Rain runs down inside a mast's pedestal on our robot and collects on an aluminium flange inside the hull. It has to get out through the belly without touching the electronics, so we need a pipe between the two.

Heights are from the belly's outer face. The flange's upper face, where the water stands, is at 89 mm. The flange is 10 mm thick with an 8.1 mm hole. Directly below it is a plate with a 9 mm hole. The belly is 3 mm sheet with a rubber grommet of 7.5 mm bore, whose lip reaches 1.5 mm below the sheet. The belly may be pushed up a few millimetres when the robot lies on it. No load otherwise. Thirty a year, fitted from below.

A straight length of stock tube does the job, sawn and deburred, so that it enters the flange and doesn't cut the grommet. It is 85.5 mm long. That runs from the flange's upper face, so no rim holds water back, to 3.5 mm above the belly's outer face, inside the grommet. A 7 mm pin pushes it up through the grommet until it is flush with the flange's upper face.

Drawn 6061 tube, 8 mm outside with a 1 mm wall, suits both ends. It leaves 0.05 mm all round for glue in the flange, and the 7.5 mm grommet grips it by half a millimetre. Because only the top end is fixed, the belly can move along the tube. But the belly can be pushed up by as much as 4 mm, and the welded hull strays by 1 mm, so a 90.5 mm tube, which reaches the end of the lip, can stand out 5 mm below it, and the ground bears on it and on its glue. If the glue lets go, rain leaks into the hull. So the tube is 5 mm shorter than that, and its end never comes below the lip. The grommet reaches 3 mm above the sheet, so it still holds 2.5 mm of the tube, or 1.5 mm where the hull strays the other way. The 6 mm bore drains a puddle and passes small grit. Aluminium in an aluminium flange also avoids a corroding pair in standing water.

The part in build123d (millimetres):

```python
"""Drain tube, upright: z = 0 is its lower end, 3.5 above the belly's outer face. The heights below count from the ground, 50 under that face."""

from build123d import *

UP = (Align.CENTER, Align.CENTER, Align.MIN)
SKIN_T = 3
BELLY_Z = 50
FLOOR_Z = BELLY_Z + SKIN_T
CASE_T = 62
BELLY_GAP = 8  # under the lift's drive: the weldment strays by 1, and the belly gives up to 4 with the robot lying on it
MEMBER_Z = FLOOR_Z + BELLY_GAP + CASE_T
MEMBER_T = 6
BASE_Z = MEMBER_Z + MEMBER_T
STACK_Z = BASE_Z + 10
SUMP_TUBE = (8, 1)
GROMMET_LIP = 1.5
BELLY_RISE = 4 + 1  # the belly's give and the weldment's stray: the tube ends so far above the lip's end, and never stands out
SUMP_TUBE_L = STACK_Z - BELLY_Z + GROMMET_LIP - BELLY_RISE

with BuildPart() as part:
    Cylinder(SUMP_TUBE[0] / 2, SUMP_TUBE_L, align=UP)
    Hole(SUMP_TUBE[0] / 2 - SUMP_TUBE[1])

result = part.part
```
